This part closes the front of a battery case, 437 mm wide inside, from the floor at z 1.5 to the lid at 248 (x from the middle), on M4 threads at x ±69.5 and ±208.5, z 8 and 236, and x ±208.5, z 100. It holds four terminals (23 mm bosses at x ±102 and ±152.5, z 210, M4 on a 23.5 square); a breaker (38 × 92 at −130, 97.5, M4 at +15, +65 and −15, −65 from there); a screen (118 × 76 at 0, 129, M3 at ±63, ±42); an M12 button (0, 208); and an M5 earth point (150, 46). Welded to its back are the ports' bracket and studs: M5 for the battery management board's tray at (−80.5, 115), (−80.5, 170), (190.5, 57) and (190.5, 147), for a cable clip (0, 173) and for the earth lead inside (180, 75), and M8 for the fuse (−88.4, 68.6). Ports stand on a board at z 41.5: switch (11.7 × 10, its body behind the panel) at x −53, header (16.6 × 7.3) −22.5, jack pairs 31.6 wide at 8.5 and 61, a 13.2 jack between at 34.75, all jacks 13.5 high. Light and reset holes: (−77.5, 43.5), (−67, 45.5), z 34 at x −66, −57.5 and six from −46 at 5.1 pitch. 2,000 a year.

The panel is a flat sheet with some fifty openings, all set by what it holds, so laser cutting suits it: no tool for each shape, and every opening in one set-up. I use 2 mm DC01 steel, since it carries the breaker and has to hold countersinks for flush M4 heads.

It is 0.7 mm smaller than the case at the sides and bottom, which leaves play for the powder coat. The windows are 1 mm larger than the breaker's nose and the screen's back, and the terminal holes are 24 mm for 23 mm bosses. The narrowest strips between the jack windows are 2.6 mm, still wider than the sheet is thick. Those between the six light holes are only 1.7 mm, less than the sheet, but they are short and the laser puts no force on them. The earth hole, 6.4 mm, takes a clinch nut M5. It is cut face up, as dross and slat marks come underneath, and countersunk at the ten edge screws. The bracket and studs are welded on and the earth nut is pressed in before it is powder coated. The studs, the nut's thread and a 12 mm circle of the face round the nut are masked, since a coat there would insulate the earth.

The model, in FreeCAD:

```python
"""Front panel, seen from the front: y is the brief's z, the face lies at z = 0 and the sheet behind it."""

import math

import FreeCAD as App
import Part
from FreeCAD import Vector

WIDTH = 440
HEIGHT = 250
SHEET = 1.5
PANEL_T = 2
INNER_W = WIDTH - 2 * SHEET
SEAM = 0.7  # play round panel and lid, before coating
CLEAR = {3: 3.4, 4: 4.5, 5: 5.5, 6: 7, 8: 9}  # screw holes
CLINCH = {4: (5.4, 7.9, 2), 5: (6.4, 8.7, 2), 6: (8.7, 11, 4), 8: (10.5, 12.7, 5.5)}  # clinch nuts: hole, body, height
SUNK_HOLE, SUNK_D = 5.8, 8.4  # a DIN 965 M4 head lies flush
RIM_Z = HEIGHT - PANEL_T
PANEL_SCREWS = [(x, z) for x in (-208.5, -69.5, 69.5, 208.5) for z in (8, 236)] + [(-208.5, 100), (208.5, 100)]
TERMINAL_Z, TERMINAL_X = 210, (102, 152.5)
RED, BLACK = ([(side * x, TERMINAL_Z) for x in TERMINAL_X] for side in (-1, 1))
TERMINAL_HOLES = 23.5
TERMINAL_SCREWS = [(x + i * TERMINAL_HOLES / 2, z + k * TERMINAL_HOLES / 2) for x, z in RED + BLACK for i in (-1, 1) for k in (-1, 1)]
BOSS_D = 23
BUTTON = (0, 208)
EARTH = (150, 46)
SCREEN = (0, 129)
SCREEN_BACK = (118, 76, 14)
SCREEN_SCREWS = [(x, z) for x in (-63, 63) for z in (-42, 42)]  # about the screen's middle
BREAKER = (-130, 97.5)
NOSE = (38, 92, 6)
BREAKER_SCREWS = [(15, 65), (-15, -65)]
JACKS, SERIAL_X, DRY_X, ADDRESS_X, RESET_X = (8.5, 61), 34.75, -22.5, -53, -67
LAMPS = [(-77.5, 43.5), (-66, 34), (-57.5, 34)] + [(-46 + 5.1 * k, 34) for k in range(6)]
PORT_Z = 41.5


def wall_outline(top, play=0):
    """The case's inside, seen from the front."""
    x, low, r = INNER_W / 2 - play, SHEET + play, SHEET
    bulge = r * (1 - math.sqrt(0.5))
    edges = [
        Part.LineSegment(Vector(-x + r, low, 0), Vector(x - r, low, 0)),
        Part.Arc(Vector(x - r, low, 0), Vector(x - bulge, low + bulge, 0), Vector(x, low + r, 0)),
        Part.LineSegment(Vector(x, low + r, 0), Vector(x, top, 0)),
        Part.LineSegment(Vector(x, top, 0), Vector(-x, top, 0)),
        Part.LineSegment(Vector(-x, top, 0), Vector(-x, low + r, 0)),
        Part.Arc(Vector(-x, low + r, 0), Vector(-x + bulge, low + bulge, 0), Vector(-x + r, low, 0)),
    ]
    return Part.Face(Part.Wire([e.toShape() for e in edges]))


def about(middle, places):
    return [(middle[0] + a, middle[1] + b) for a, b in places]


def window(place, width, height):
    corner = Vector(place[0] - width / 2, place[1] - height / 2, -PANEL_T - 1)
    box = Part.makeBox(width, height, PANEL_T + 2, corner)
    return box.makeFillet(0.5, [e for e in box.Edges if e.BoundBox.ZLength > PANEL_T])


def hole(place, d):
    return Part.makeCylinder(d / 2, PANEL_T + 2, Vector(place[0], place[1], -PANEL_T - 1))


windows = [(BREAKER, NOSE[0] + 1, NOSE[1] + 1), (SCREEN, SCREEN_BACK[0] + 1, SCREEN_BACK[1] + 1),
           ((ADDRESS_X, PORT_Z + 6), 12.5, 11), ((DRY_X, PORT_Z + 4), 17.5, 9), ((SERIAL_X, PORT_Z + 6), 14.5, 17)]
windows += [((x, PORT_Z + 6), 32.8, 17) for x in JACKS]  # twin 8P8C jacks
holes = [(RED + BLACK, BOSS_D + 1), (TERMINAL_SCREWS, CLEAR[4]), ([BUTTON], 12.4), ([EARTH], CLINCH[5][0]),
         (LAMPS + [(RESET_X, PORT_Z + 4)], 3.4), (about(BREAKER, BREAKER_SCREWS), CLEAR[4]), (about(SCREEN, SCREEN_SCREWS), CLEAR[3]),
         (PANEL_SCREWS, SUNK_HOLE)]

panel = wall_outline(RIM_Z, SEAM).extrude(Vector(0, 0, -PANEL_T))
panel = panel.cut([window(*w) for w in windows])
panel = panel.cut([hole(place, d) for places, d in holes for place in places])
panel = panel.cut([Part.makeCone(SUNK_D / 2, SUNK_HOLE / 2, (SUNK_D - SUNK_HOLE) / 2, Vector(x, z, 0), Vector(0, 0, -1))
                   for x, z in PANEL_SCREWS])

result = panel
Part.show(result)
```
